- Seals the end cap of a suction bar on a carton gripper. Two bars with two ends each make 800 a year.
- Datum: the centre of the bar's end face, which is 130 mm wide and 66 mm high.
- The bar is a hollow box: side walls of 5 mm, top and bottom of 12 mm.
- The cap is flat, with the same outline. Four M6 screws hold it, 50 mm to each side of the centre and 27 mm above and below.
- Inside is a vacuum of up to 0.6 bar, in dusty air.
- The bar is 356 mm long and each cap 12 mm thick. With both gaskets the length must stay under 385 mm, so that cartons can stand edge to edge.

The seal has to follow the bar's walls without covering the hollow, so it is a frame of 130 x 66 mm with a window of 120 x 42. Its sides are only 5 mm wide, as the walls are. Top and bottom are 12 mm, enough to surround 6.6 mm screw holes.

Length leaves 2.5 mm for each gasket. I use 1 mm NBR sheet, squeezed by 0.2, which brings the whole bar to 381.6 mm. Both faces are flat, so a thin sheet can seal them.

Vacuum helps as well: it presses the cap on with 120 x 42 x 0.06 = 300 N. A flat frame in these numbers is die-cut, holes included, and needs no glue.

CAD program (CadQuery, mm):

```python
"""Cap gasket."""

import cadquery as cq

CLEARANCE = {3: 3.4, 4: 4.5, 5: 5.5, 6: 6.6, 8: 9, 10: 11, 12: 13.5, 16: 17.5, 20: 24}
BAR = (130, 66, 356)
BAR_WALL = (5, 12)


def grid(width, height, about=(0, 0)):
    return sorted({(about[0] + sx * width / 2, about[1] + sy * height / 2) for sx in (-1, 1) for sy in (-1, 1)})


def rounded_plate(width, height, radius):
    return cq.Workplane("XY").rect(width, height).extrude(GASKET).edges("|Z").fillet(radius)


GASKET, GASKET_WINDOW = 1, (BAR[0] - 2 * BAR_WALL[0], BAR[1] - 2 * BAR_WALL[1], 2)
CAP_SCREWS = grid(BAR[0] - 30, BAR[1] - BAR_WALL[1])
CAP_SCREW = 6

frame = (
    rounded_plate(*BAR[:2], 3)
    .cut(rounded_plate(*GASKET_WINDOW))
    .cut(cq.Workplane("XY").pushPoints(CAP_SCREWS).circle(CLEARANCE[CAP_SCREW] / 2).extrude(GASKET))
)

result = frame
```
